Design the removable front of a circuit breaker's mechanism box. One fitter takes it off for greasing. x runs from the centre, z up from the base, in mm.

- Frame: 584 wide, top at z 435. A flat rail across the foot, z 0 to 32, has M6 nuts at x ±279, z 23.
- The 4 thick roof has two slots, 42 x 6, at x ±245.5, centred 18.5 behind the rail's face. The cover hangs in them.
- A plastic fascia, 446 x 400, lies on the front from z 29 up. Its 4.2 screws come from behind at x ±205, z 55, 225 and 395.
- Indicators and a counter stand through between x -127 and -58, z 161 and 363.
- Two buttons fill x -41 to 41, z 325 to 357, and sink into the cover's plane when pressed.
- A handle swings out through the fascia's slot, 26 wide at x 77, z 59 to 302.
- Dry cabinet; 2,000 a year.

The cover must come off easily, carry the fascia and let all the controls through. I make it from 1.5 mm DC01, laser-cut, folded and powder-coated. It weighs about 2.8 kg (236,000 mm² x 1.5 mm x 7.85 g/cm³), so one person can lift it off.

Two hooks, 30 mm wide, are folded from the top edge. They reach 2.5 mm below the roof's underside and carry the cover while it is swung shut. Two screws at the foot then hold it. A toothed washer under each head bites through the coating and earths the cover.

Top and sides are folded back by 14 mm. This stiffens the sheet and covers the joint with the frame, with 0.5 mm of play at each side. The side folds end at z 402, so the top 33 mm of the joint stay uncovered on each side. The foot stays flat and ends at z 11, because a fold there would strike the rail.

One opening of 76 x 230 mm serves indicators and counter, one of 90 x 48 mm both buttons, and one of 36 x 251 mm the handle. All lie behind the fascia, so hands don't meet their cut edges.

The part in FreeCAD (millimetres):

```python
"""Front cover. It is hung in the top's slots by two hooks, swung shut, and screwed at its foot.

Drawn lying: x runs from the centre, y up from the base (the brief's z), and z toward the operator from the cover's front face.
"""

import math
import FreeCAD as App
import Part
from FreeCAD import Vector

TOP_Z = 435
HOOK_XS = (-245.5, 245.5)
HOOK_Y = 20
HOOK_W = 30
HOOK_DROP = 8
COVER_W, COVER_T, COVER_Z, COVER_LAP, COVER_SIDE_Z = 588, 1.5, 11, 14, 402
COVER_SCREW_X, COVER_SCREW_Z = 279, 23
FASCIA_SCREWS = [(x, z) for x in (-205, 205) for z in (55, 225, 395)]
BUTTON_Z = 341
HANDLE_X = 77
SLOT_Z = (59, 302)
CLEARANCE = {3: 3.4, 4: 4.5, 5: 5.5, 6: 6.6, 8: 9, 10: 11, 12: 13.5}  # holes for screws, ISO 273 medium

XY = App.Rotation()
XZ = App.Rotation(Vector(1, 0, 0), 90)  # u along x, v along z, normal -y
YZ = App.Rotation(Vector(1, 1, 1), 120)  # u along y, v along z, normal +x


def polar(radius, angle, centre):
    return (centre[0] + radius * math.cos(math.radians(angle)), centre[1] + radius * math.sin(math.radians(angle)))


def heading(p, q):
    return math.degrees(math.atan2(q[1] - p[1], q[0] - p[0]))


def outline(points):
    """A face through corners (u, v) or (u, v, radius)."""
    corners = []
    for before, here, after in zip(points[-1:] + points[:-1], points, points[1:] + points[:1]):
        p = Vector(*here[:2])
        if len(here) < 3:
            corners.append((p, None, p))
            continue
        a, b = (Vector(*before[:2]) - p).normalize(), (Vector(*after[:2]) - p).normalize()
        half = a.getAngle(b) / 2
        run = here[2] / math.tan(half)
        corners.append((p + a * run, p + (a + b).normalize() * (here[2] * (1 / math.sin(half) - 1)), p + b * run))
    edges = []
    for (start, middle, end), following in zip(corners, corners[1:] + corners[:1]):
        if middle is not None:
            edges.append(Part.Arc(start, middle, end).toShape())
        edges.append(Part.makeLine(end, following[0]))
    return Part.Face(Part.Wire(edges))


def oblong(u0, u1, v0, v1, radius):
    return outline([(u, v, radius) for u, v in ((u0, v0), (u1, v0), (u1, v1), (u0, v1))])


def panel(middle, size, radius):
    return oblong(middle[0] - size[0] / 2, middle[0] + size[0] / 2, middle[1] - size[1] / 2, middle[1] + size[1] / 2, radius)


def folded(points, t):
    """The section of a sheet that lies to the left of these corners; the bends' inside radius is its thickness."""
    ways = [heading(p, q) for p, q in zip(points, points[1:])]
    near, far = [points[0]], [polar(t, ways[0] + 90, points[0])]
    for p, a, b in zip(points[1:], ways, ways[1:]):
        bend = (b - a + 180) % 360 - 180
        near.append((*p, 2 * t if bend > 0 else t))
        far.append((*polar(t / math.cos(math.radians(bend / 2)), a + bend / 2 + 90, p), t if bend > 0 else 2 * t))
    return outline(near + [points[-1], polar(t, ways[-1] + 90, points[-1])] + far[::-1])


def slab(face, start, end, on=XY):
    """Extrudes a face from start to end along the normal of its plane."""
    solid = face.translated(Vector(0, 0, start)).extrude(Vector(0, 0, end - start))
    return solid.transformed(App.Placement(Vector(), on).toMatrix())


def drill(d, places):
    return [Part.makeCylinder(d / 2, 3 * COVER_T, Vector(x, y, -2 * COVER_T)) for x, y in places]


half, top, t = COVER_W / 2, TOP_Z + COVER_T, COVER_T

part = slab(folded([(half, -COVER_LAP), (half, 0), (-half, 0), (-half, -COVER_LAP)], t), -COVER_SIDE_Z, -COVER_Z, on=XZ)
flanges = [slab(folded([(top, -COVER_LAP), (top, 0), (COVER_SIDE_Z, 0)], t), 2 * t - half, half - 2 * t, on=YZ)]
for x in HOOK_XS:
    hook = folded([(top - HOOK_DROP, -HOOK_Y), (top, -HOOK_Y), (top, -COVER_LAP)], t)
    flanges.append(slab(hook, x - HOOK_W / 2, x + HOOK_W / 2, on=YZ))
part = part.fuse(flanges).removeSplitter()

openings = [
    slab(oblong(-131, -55, 155, 385, 4), -t, 0),  # flags and counter
    slab(panel((0, BUTTON_Z), (90, 48), 4), -t, 0),
    slab(oblong(HANDLE_X - 18, HANDLE_X + 18, SLOT_Z[0] - 4, SLOT_Z[1] + 4, 8), -t, 0),
]
openings += drill(CLEARANCE[4], FASCIA_SCREWS)
openings += drill(CLEARANCE[6], [(s * COVER_SCREW_X, COVER_SCREW_Z) for s in (-1, 1)])

result = part.cut(openings)
Part.show(result)
```
